- Sliding tommy bar that turns the clamping screw of a drill press vise.
- Passes through a 12 mm cross hole in the screw, which is 22.2 mm in diameter, and must slide by hand.
- Each end carries a 19 mm ball with a flat seat. The ball's centre is 7.5 mm beyond the seat, and it has an M8 thread 12 mm deep.
- The user pushes on one ball with 150 N, with the bar slid fully over, and must reach 17 N m.
- Handled with oily hands.
- 3,000 a year.

17 N m from 150 N needs a lever of 113 mm. The bar is 122 mm between its shoulders. Slid over until one ball meets the screw, it puts the other ball's centre at 122 − 11.1 + 7.5 = 118 mm, which gives 17.7 N m.

At 11.5 mm it slides in the 12 mm hole. Where it leaves the screw, 150 N × 107 mm = 16 N m bends it to about 107 MPa, which C45 carries easily.

An M8 stud 10 mm long is turned on each end. A relief 2 mm long and 6.4 mm in diameter lets the thread run out before the shoulder, so the ball pulls up flat. The stud is shorter than the ball's thread and cannot bottom first.

The bar is turned from bright stock and polished.

CAD program (OpenSCAD, mm):

```openscad
// Handle bar.

$fn = 96;

M8 = 8;
END_CHAMFER = 1;
BAR_D = 11.5;
BAR_L = 122;
STUD_L = 10;
STUD_NECK_L = 2;
STUD_NECK_D = 6.4;

shoulder = BAR_L / 2;
end = BAR_L / 2 + STUD_L;

module half() {
    polygon([
        [0, 0],
        [BAR_D / 2, 0],
        [BAR_D / 2, shoulder],
        [STUD_NECK_D / 2, shoulder],
        [STUD_NECK_D / 2, shoulder + STUD_NECK_L],
        [M8 / 2, shoulder + STUD_NECK_L],
        [M8 / 2, end - END_CHAMFER],
        [M8 / 2 - END_CHAMFER, end],
        [0, end]
    ]);
}

module bar() {
    rotate_extrude() {
        half();
        mirror([0, 1]) half();
    }
}

bar();
```
